A racing quadcopter's camera is tilted by hand between heats, from level to 40° up, and must stay where it is put. This part holds it on the lower plate. Datum in mm: the plate's top face under the pivot, y forward.

- Camera: 14 x 14, its back 3.6 behind the pivot, M2 threads in both sides. Pivot 13.3 high.
- Each pivot screw is M2 x 6 with an O-ring, bore 2, cord 1, under its head. The rings give 50 N mm of friction in all.
- Plate: a pocket with flanks tapered 20° from upright, 12 wide at the top face, 12.2 long, 1 deep, centred at y 1. An M2 screw at y 4.5 reaches 3 above the plate.
- The plate's nose is an arc of radius 25 about y -15.5.
- The roof's notch is 21 wide.
- Fingers press the lens with 5 N.
- Yearly need: 100. Storage reaches 60 °C.

A fork with two cheeks holds the camera by its side threads. It is 18.5 mm wide, which leaves 1.25 mm a side in the roof's notch. The gap is 14.3 mm with a lead-in at the top, so the camera drops in with 0.3 mm of play, and each cheek is 2.1 mm thick.

Friction comes from the O-rings. Each lies in a round seat, 4.5 mm wide and 0.4 deep, that keeps it centred under its screw head.

The rear wall doubles as both stops. Low down it touches the camera's back at level; at the top it is sloped to lie flat on the back at 40°. Between these it stands clear.

Below, a tapered tongue 1 mm deep fills the plate's pocket and stops the bracket from turning on its single screw, which forms a thread in 4 mm of plastic. The part is PETG, printed on its back, with the pivot holes drilled in line.

The part in build123d (millimetres):

```python
"""Camera bracket. Origin on the deck under the pivot. A tongue in the lower plate holds it straight. The camera's back meets the rear wall only at the ends of its tilt."""

import math
from build123d import *

PLATE_L = 140
PLATE_W = 50
LEAD_IN = 0.3
KEY_TAPER = 20
CAMERA_W, CAMERA_BACK, PIVOT_Y, PIVOT_Z = 14, 3.6, 60.5, 13.3
TILT_MOST = 40
BRACKET_L, BRACKET_W, BRACKET_H, BRACKET_FLOOR, BRACKET_BACK, BRACKET_SCREW_Y = 13.4, 18.5, 17, 3, 5, 4.5
FORK_PLAY, FORK_BLEND = 0.3, 2  # play between the cheeks and behind the camera; radius in the gap's lower corners
TONGUE_W, TONGUE_L, TONGUE_DEEP = 12, 12, 1  # under the bracket
GLAND_D = 4.5
GLAND_DEEP = 0.4
M2_CLEAR = 2.3
M2_PILOT = 1.7
LOW = (Align.CENTER, Align.CENTER, Align.MIN)


def polar(r, angle):
    return r * math.cos(math.radians(angle)), r * math.sin(math.radians(angle))


GLAND_X = BRACKET_W / 2 - GLAND_DEEP
END_Y = (PLATE_L - PLATE_W) / 2


def key(width, height, length):
    """A locating key that runs along y, centred, and narrows upward from z = 0, so that it finds its place and seats without play."""
    with BuildPart(mode=Mode.PRIVATE) as wedge:
        with BuildSketch(Plane.XZ):
            Trapezoid(width, height, 90 - KEY_TAPER, align=(Align.CENTER, Align.MIN))
        extrude(amount=length / 2, both=True)
    return wedge.part


def tongue(play=0):
    """The camera bracket's key, from the deck under the pivot."""
    return Pos(0, TONGUE_L / 2 - BRACKET_BACK) * Rot(180, 0, 0) * key(TONGUE_W, TONGUE_DEEP, TONGUE_L + 2 * play)


def pilot(d, depth):
    """A hole upward from z = 0, with its lead-in."""
    return turned((0, 0), (d / 2 + LEAD_IN, 0), (d / 2, LEAD_IN), (d / 2, depth), (0, depth))


def turned(*profile):
    """A solid of revolution about z through (radius, z) corners."""
    with BuildPart(mode=Mode.PRIVATE) as solid:
        with BuildSketch(Plane.XZ):
            with BuildLine():
                Polyline(*profile, close=True)
            make_face()
        revolve(axis=Axis.Z)
    return solid.part


front, top, half, wall = BRACKET_L - BRACKET_BACK, BRACKET_H - TONGUE_DEEP, (CAMERA_W + FORK_PLAY) / 2, CAMERA_BACK + FORK_PLAY
c, s = polar(1, TILT_MOST)
ramp = [(-y, PIVOT_Z + (y * c - CAMERA_BACK) / s) for y in (BRACKET_BACK - 0.6, wall)]  # lies on the camera's back at full tilt
ear, heel = top - PIVOT_Z, PIVOT_Z - CAMERA_W / 2 + 2
with BuildPart(mode=Mode.PRIVATE) as fork:
    with BuildSketch(Plane.XZ) as opening:
        with BuildLine():
            Polyline((0, BRACKET_FLOOR), (half, BRACKET_FLOOR), (half, top - 1), (half + 2 * LEAD_IN, top + 0.2), (0, top + 0.2))
            mirror(about=Plane.YZ)
        make_face()
        fillet(opening.vertices().group_by(Axis.Y)[0].filter_by(lambda corner: abs(corner.X) > 1), FORK_BLEND)
    extrude(amount=BRACKET_L, both=True)
    with BuildSketch(Plane.YZ):  # the rear wall
        Polygon((-BRACKET_BACK, 0), (-CAMERA_BACK, 0), (-CAMERA_BACK, heel), (-wall, heel + 1), ramp[1], ramp[0], (-BRACKET_BACK, ramp[0][1]), align=None)
    extrude(amount=BRACKET_W, both=True, mode=Mode.SUBTRACT)
with BuildPart() as bracket:
    with BuildSketch(Plane.YZ) as cheek:
        Polygon((-BRACKET_BACK, 0), (front, 0), (front, BRACKET_FLOOR - 1), (ear - 0.3, top), (-ear + 0.3, top), (-BRACKET_BACK, ramp[0][1] + 0.9), align=None)
        fillet(cheek.vertices().group_by(Axis.Y)[-1], ear - 0.2)
    extrude(amount=BRACKET_W / 2, both=True)
    with Locations((0, END_Y - PIVOT_Y)):  # the front follows the lower plate's nose
        Cylinder(PIVOT_Y + front - END_Y, top, align=LOW, mode=Mode.INTERSECT)
    add(fork.part, mode=Mode.SUBTRACT)
    add(tongue())
    with Locations(Pos(0, 0, PIVOT_Z) * Rot(0, 90, 0)):
        Cylinder(M2_CLEAR / 2, BRACKET_W, mode=Mode.SUBTRACT)
    with Locations(*[Pos(side * GLAND_X, 0, PIVOT_Z) * Rot(0, side * 90, 0) for side in (1, -1)]):  # seats of the O-rings
        Cylinder(GLAND_D / 2, GLAND_DEEP, align=LOW, mode=Mode.SUBTRACT)
    with Locations((0, BRACKET_SCREW_Y, -TONGUE_DEEP)):
        add(pilot(M2_PILOT, TONGUE_DEEP + BRACKET_FLOOR), mode=Mode.SUBTRACT)

result = bracket.part
```
